This part hangs in an 11.0 mm rotor hole by a rim 12.9 mm across and 1.2 mm thick, carries a filter insert and collects its filtrate; it must measure 10.6 to 10.9 mm below the rim and 39 to 40.6 mm from rim to tip. Taking the rim's top face as datum, the insert's shank is Ø8.9 mm there and Ø8.5 mm at its foot 22.2 mm below, it must drop in freely, and its Ø12.3 mm shoulder presses on the rim with 175 N, while the loaded unit pulls on the rotor with 275 N. Once the insert is out, the part must close tightly to store water, buffer or 70% ethanol at 0 to 40 °C, with at most 25 N to open and 40 N to shut, and 1,000,000 are needed a year.

A closure that cannot be lost should be one piece with the tube, so the material must fold: clear medical PP. It is injection moulded with the lid lying flat, then folded at a web 0.4 mm thick and 1.5 mm long.

The barrel is Ø10.7 mm, 0.3 mm under the hole. A 0.7 mm wall leaves a Ø9.3 mm bore at the mouth, which gives the shank 0.2 mm a side down to its foot. A lead-in guides it. The rim's root shears at 275 N / (π × 10.7 × 1.2) = 7 MPa.

The lid's plug is 4 mm deep, with a bead 0.2 mm larger than the bore to seal it. A catch hooks 0.3 mm under the rim. The slot through the lid above the catch lets it rock free when the thumb tab is lifted, and also admits the mould blade that forms the barb.

The part in FreeCAD (millimetres):

```python
"""Tube, standing on its tip at z = 0; the rim's top face is at z = TUBE_H, 39.1.

It is drawn with the lid open at 127 degrees, and moulded with the lid lying flat, at an opening of 180.
"""

import FreeCAD as App
import Part
from FreeCAD import Vector
from math import cos, radians, sin, tan

DRAFT = tan(radians(0.5))
LEAD_IN, MOUTH_LEAD, EDGE_R = 0.3, 0.6, 0.3
TICK_W = 0.4
STRAP_W, WEB_T = 4, 0.4  # width of the strap, thickness of its living hinge
PLUG_WALL, PLUG_PLAY, BEAD_H, SQUEEZE = 0.4, 0.1, 0.9, 0.2  # the lid's plug; its bead is SQUEEZE larger than the bore
TUBE_H, TUBE_D, TUBE_WALL, FLANGE_D, FLANGE_T = 39.1, 10.7, 0.7, 12.9, 1.2
CONE_H, TIP_D, TIP_R, KNEE_R = 4.6, 3.4, 3.2, 7
NECK_Z = TUBE_H - FLANGE_T
TUBE_MARKS, TUBE_MARK_ARC, TUBE_MARK_DEPTH = (11.4, 19.4, 27.1, 34.6), 46, 0.04  # 0.5, 1, 1.5 and 2 mL
LID_OPEN = 127
HINGE_X, WEB_L, STRAP_T, STRAP_RIB_D = 10.1, 1.5, 0.8, 0.6
HINGE_DROP = FLANGE_T - WEB_T
HINGE_Z, WEB_X = TUBE_H - HINGE_DROP, HINGE_X - WEB_L / 2
LID_T, LID_PLUG_L = 1.4, 4
LID_TAB, LID_HEEL = (9.1, 22, 2), (7.8, 25, 1.2)  # reach, lean of the sides, corner radius
HEEL_X = LID_HEEL[0]
CATCH_H, CATCH_ROOT, CATCH_TIP, CATCH_ARC = 2.3, 0.8, 0.45, 44
CATCH_PLAY, BARB, SLOT_W, SLOT_ARC = 0.1, 0.4, 1, 60  # the slot frees the catch to rock
CATCH_R = FLANGE_D / 2 + CATCH_PLAY
GUSSET_Y, GUSSET_L, GUSSET_H = 1.6, 2, 2.2
LUG_X, LUG_Y, LUG_L, LUG_H, LUG_T = 6.7, 3.1, 1.3, 1.2, 0.7

O, Z = Vector(0, 0, 0), Vector(0, 0, 1)


def barrel_r(z):
    return TUBE_D / 2 - (NECK_Z - z) * DRAFT


def bore_r(z):
    return barrel_r(z) - TUBE_WALL


def lid_bore():
    return 2 * bore_r(TUBE_H - LID_PLUG_L + BEAD_H / 2)


def lid_place(opening):
    hinge = App.Placement(Vector(HINGE_X, 0, HINGE_Z), App.Rotation(Vector(0, 1, 0), opening))
    return hinge * App.Placement(Vector(-HINGE_X, 0, HINGE_DROP), App.Rotation())


def polygon(points, y=0):
    """A face through (x, z) points, at y."""
    return Part.Face(Part.makePolygon([Vector(x, y, z) for x, z in points + points[:1]]))


def rounded(points, radii):
    """A wire from the first point to the last, with a radius for each corner between."""
    edges, start = [], points[0]
    for before, corner, after, radius in zip(points, points[1:], points[2:], radii):
        end = leave = corner
        if radius:
            a, b = (before - corner).normalize(), (after - corner).normalize()
            half = a.getAngle(b) / 2
            end, leave = corner + a * (radius / tan(half)), corner + b * (radius / tan(half))
            middle = corner + (a + b).normalize() * (radius / sin(half) - radius)
        edges.append(Part.LineSegment(start, end).toShape())
        if radius:
            edges.append(Part.Arc(end, middle, leave).toShape())
        start = leave
    edges.append(Part.LineSegment(start, points[-1]).toShape())
    return Part.Wire(edges)


def tick(r, z, depth, start, arc):
    """An engraved line with a round root, from start degrees right of the front."""
    root = (TICK_W ** 2 / 4 + depth ** 2) / (2 * depth)
    line = Part.makeTorus(r - depth + root, root, Vector(0, 0, z), Z, 0, 360, arc)
    return line.rotated(O, Z, start - 90)


def tab(d, reach, lean, radius):
    """The outline of a tab toward +x; its sides leave a circle of d as tangents, leaning in."""
    a = radians(lean)
    x, y, half = d / 2 * sin(a), d / 2 * cos(a), (d / 2 - reach * sin(a)) / cos(a)
    points = [Vector(x, -y, 0), Vector(reach, -half, 0), Vector(reach, half, 0), Vector(x, y, 0)]
    return rounded(points, (radius, radius))


def plug(bore, length):
    """A hollow plug under z = 0, with a sealing bead at its end."""
    r, bead, draft = bore / 2 - PLUG_PLAY, (bore + SQUEEZE) / 2, 2 * DRAFT * length
    points = [Vector(x, 0, z) for x, z in (
        (r, BEAD_H - length), (r + draft, -LEAD_IN), (bead, 0),
        (r - PLUG_WALL - draft, 0), (r - PLUG_WALL, -length), (r, -length))]
    arc = Part.Arc(points[-1], Vector(bead, 0, BEAD_H / 2 - length), points[0]).toShape()
    return Part.Face(Part.Wire([Part.makePolygon(points), arc])).revolve(O, Z, 360)


def lid_slot():
    """The slot over the barb, with round ends."""
    middle_r, first, last = CATCH_R - SLOT_W / 2, 180 - SLOT_ARC / 2, 180 + SLOT_ARC / 2

    def at(r, angle, along=0):
        a = radians(angle)
        return Vector(r * cos(a) - along * sin(a), r * sin(a) + along * cos(a), 0)

    inner_r = CATCH_R - SLOT_W
    outline = Part.Wire([
        Part.makeCircle(CATCH_R, O, Z, first, last),
        Part.Arc(at(CATCH_R, last), at(middle_r, last, SLOT_W / 2), at(inner_r, last)).toShape(),
        Part.makeCircle(inner_r, O, Z, first, last),
        Part.Arc(at(inner_r, first), at(middle_r, first, -SLOT_W / 2), at(CATCH_R, first)).toShape(),
    ])
    return Part.Face(outline).extrude(Vector(0, 0, LID_T))


def tube_lid():
    # plate, with thumb tab and heel
    outline = Part.Wire([
        tab(FLANGE_D, *LID_HEEL),
        Part.makeCircle(FLANGE_D / 2, O, Z, 90 - LID_HEEL[1], 90 + LID_TAB[1]),
        tab(FLANGE_D, *LID_TAB).rotated(O, Z, 180),
        Part.makeCircle(FLANGE_D / 2, O, Z, 270 - LID_TAB[1], 270 + LID_HEEL[1]),
    ])
    plate = Part.Face(outline).extrude(Vector(0, 0, LID_T))
    plate = plate.makeFillet(EDGE_R, [e for e in plate.Edges if e.BoundBox.ZMin > LID_T / 2])
    plate = plate.cut(lid_slot())

    # catch, which hooks under the flange
    ring = polygon([
        (CATCH_R, 0), (CATCH_R, -FLANGE_T), (CATCH_R - BARB, -FLANGE_T - BARB),
        (CATCH_R, -CATCH_H), (CATCH_R + CATCH_TIP, -CATCH_H), (CATCH_R + CATCH_ROOT, 0),
    ]).revolve(O, Z, 360)
    sector = Part.makeCylinder(2 * CATCH_R, 3 * CATCH_H, Vector(0, 0, -2 * CATCH_H), Z, CATCH_ARC)
    catch = ring.common(sector.rotated(O, Z, 180 - CATCH_ARC / 2))

    # the lid's half of the strap
    strap = polygon(
        [(HEEL_X, 0), (WEB_X, -HINGE_DROP), (WEB_X, WEB_T - HINGE_DROP), (HEEL_X, STRAP_T)],
        -STRAP_W / 2,
    ).extrude(Vector(0, STRAP_W, 0))
    rib = Part.makeCylinder(
        STRAP_RIB_D / 2, STRAP_W,
        Vector((HEEL_X + WEB_X) / 2, -STRAP_W / 2, -HINGE_DROP / 2), Vector(0, 1, 0))

    parts = [plug(lid_bore(), LID_PLUG_L), catch, strap, rib]
    for side in (-1, 1):
        # gussets: lifting the tab swings the catch free
        y = side * GUSSET_Y - LUG_T / 2
        centre = Vector(-CATCH_R, y, 0)
        low, out = Vector(-CATCH_R, y, -GUSSET_H), Vector(-CATCH_R - GUSSET_L, y, 0)
        gusset = Part.Wire([
            Part.Ellipse(low, out, centre).toShape(0, radians(90)),
            Part.LineSegment(out, centre).toShape(),
            Part.LineSegment(centre, low).toShape(),
        ])
        parts.append(Part.Face(gusset).extrude(Vector(0, LUG_T, 0)))
        # heel lugs, which straddle the strap behind the flange
        half, lean = LUG_L / 2, LUG_H / tan(radians(85))
        lug = polygon(
            [(LUG_X - half, 0), (LUG_X + half, 0), (LUG_X + half - lean, -LUG_H), (LUG_X - half + lean, -LUG_H)],
            side * LUG_Y - LUG_T / 2)
        parts.append(lug.extrude(Vector(0, LUG_T, 0)))
    return plate.multiFuse(parts).removeSplitter()


opening = LID_OPEN

knee, bent = barrel_r(CONE_H), 180 - opening

outside = rounded(
    [Vector(x, 0, z) for x, z in (
        (0, 0), (TIP_D / 2, 0), (knee, CONE_H), (TUBE_D / 2, NECK_Z),
        (FLANGE_D / 2, NECK_Z), (FLANGE_D / 2, TUBE_H), (0, TUBE_H), (0, 0))],
    (TIP_R, KNEE_R, 0, 0, FLANGE_T / 3, 0))

floor, bend = ((TIP_D - TUBE_WALL) / 2, TUBE_WALL), (bore_r(CONE_H), CONE_H + TUBE_WALL / 3)
inside = rounded(
    [Vector(x, 0, z) for x, z in (
        (0, TUBE_WALL), floor, bend, (bore_r(TUBE_H), TUBE_H - MOUTH_LEAD),
        (bore_r(TUBE_H) + LEAD_IN, TUBE_H), (0, TUBE_H), (0, TUBE_WALL))],
    (TIP_R - TUBE_WALL, KNEE_R - TUBE_WALL, 0, 0, 0))

tube = Part.Face(outside).revolve(O, Z, 360).cut(Part.Face(inside).revolve(O, Z, 360))
for z in TUBE_MARKS:
    tube = tube.cut(tick(barrel_r(z), z, TUBE_MARK_DEPTH, -TUBE_MARK_ARC / 2, TUBE_MARK_ARC))

# the tube's half of the strap
root_x = (TUBE_D + FLANGE_D) / 4  # inside the flange
strap = polygon(
    [(root_x, NECK_Z), (WEB_X, NECK_Z), (WEB_X, HINGE_Z), (HEEL_X + STRAP_RIB_D, HINGE_Z),
     (HEEL_X, NECK_Z + STRAP_T), (root_x, NECK_Z + STRAP_T)],
    -STRAP_W / 2,
).extrude(Vector(0, STRAP_W, 0))

# living hinge
web = Part.Face(Part.makePolygon([
    Vector(WEB_X, y, z) for y, z in (
        (-STRAP_W / 2, HINGE_Z - WEB_T), (STRAP_W / 2, HINGE_Z - WEB_T),
        (STRAP_W / 2, HINGE_Z), (-STRAP_W / 2, HINGE_Z), (-STRAP_W / 2, HINGE_Z - WEB_T))]))
if bent:
    hinge = web.revolve(Vector(WEB_X, 0, HINGE_Z + WEB_L / 2 / tan(radians(bent / 2))), Vector(0, -1, 0), bent)
else:
    hinge = web.extrude(Vector(WEB_L, 0, 0))

lid = tube_lid().transformed(lid_place(opening).toMatrix())

result = tube.multiFuse([strap, hinge, lid]).removeSplitter()
Part.show(result)
```
